A block of cloth pockets hangs inside the top frame of a parts cart. Each of its walls needs a bar across the cart to hang from.

- The bar lies against the undersides of two 30 x 30 mm side rails, whose centre lines are 870 mm apart. It may not stand out past their outer faces, 900 mm apart.
- An M6 screw comes down through each rail on its centre line.
- The wall's sleeve wraps the bar over the middle 816 mm and is made to suit it. It must slide on from one end.
- The pockets' roof lies 28 mm below the rails' undersides.
- Load: 350 N, spread over the sleeve.
- Indoor air, and cloth that must not be stained by rust.
- 200 pieces a year.

Bending across the cart decides the diameter. With 350 N over 816 mm of cloth and supports 870 mm apart, the moment is 175 x (435 - 204) = 40 N m. A 16 mm round bar has a section modulus of 402 mm³, so it sees 100 MPa. A 12 mm bar would reach 238 MPa, past its yield of 235.

Round stock lets the sleeve slide on, and has no edge to wear the cloth. The bar is S235, sawn to 900 mm to end flush with the rails, and zinc plated against rust.

Two M6 threads go straight through it, 435 mm from the middle. The screws from above pull the bar up against the rails, so it needs no brackets or nuts. The threads lie outside the sleeve. The screws clamp the bar's ends, so it bends there too: if the ends cannot turn at all, the moment is 350 x (3 x 870² - 816²) / (24 x 870) = 27 N m. Across a 6 mm hole the section modulus is 177 mm³, so the bar sees at most 152 MPa there, still under its yield.

CAD program (build123d, mm):

```python
"""Hanging bar."""

from build123d import *

CART_W = 900
POST = 30
POST_X = (CART_W - POST) / 2
BAR_D = 16
X, Y, Z = (1, 0, 0), (0, 1, 0), (0, 0, 1)
LEFT, FRONT, DOWN = (-1, 0, 0), (0, -1, 0), (0, 0, -1)
TURN = {X: (0, 90, 0), LEFT: (0, -90, 0), Y: (-90, 0, 0), FRONT: (90, 0, 0), Z: (0, 0, 0), DOWN: (180, 0, 0)}
SIDES = (-1, 1)
ON_BASE = (Align.CENTER, Align.CENTER, Align.MIN)
CUT = Mode.SUBTRACT


def at(x, y, z, way=Z):
    """A place whose z axis points this way."""
    return Pos(x, y, z) * Rot(*TURN[way])


def holes(d, spots, way=Z, length=60):
    """Holes through the piece in work, each centred on its spot."""
    with Locations(*spots):
        Cylinder(d / 2, length, rotation=TURN[way], mode=CUT)


def boss(d, start, length, way=Z, mode=Mode.ADD):
    """A round boss or bore of the piece in work, from start along way."""
    with Locations(at(*start, way)):
        Cylinder(d / 2, length, align=ON_BASE, mode=mode)


def make_round(d, length, wall=0):
    """A length of round stock along x."""
    with BuildPart() as stock:
        boss(d, (-length / 2, 0, 0), length, X)
        if wall:
            holes(d - 2 * wall, [(0, 0, 0)], X, length)
    return stock.part


with BuildPart() as bar:
    add(make_round(BAR_D, CART_W))
    holes(6, [(side * POST_X, 0, 0) for side in SIDES])

result = bar.part
```
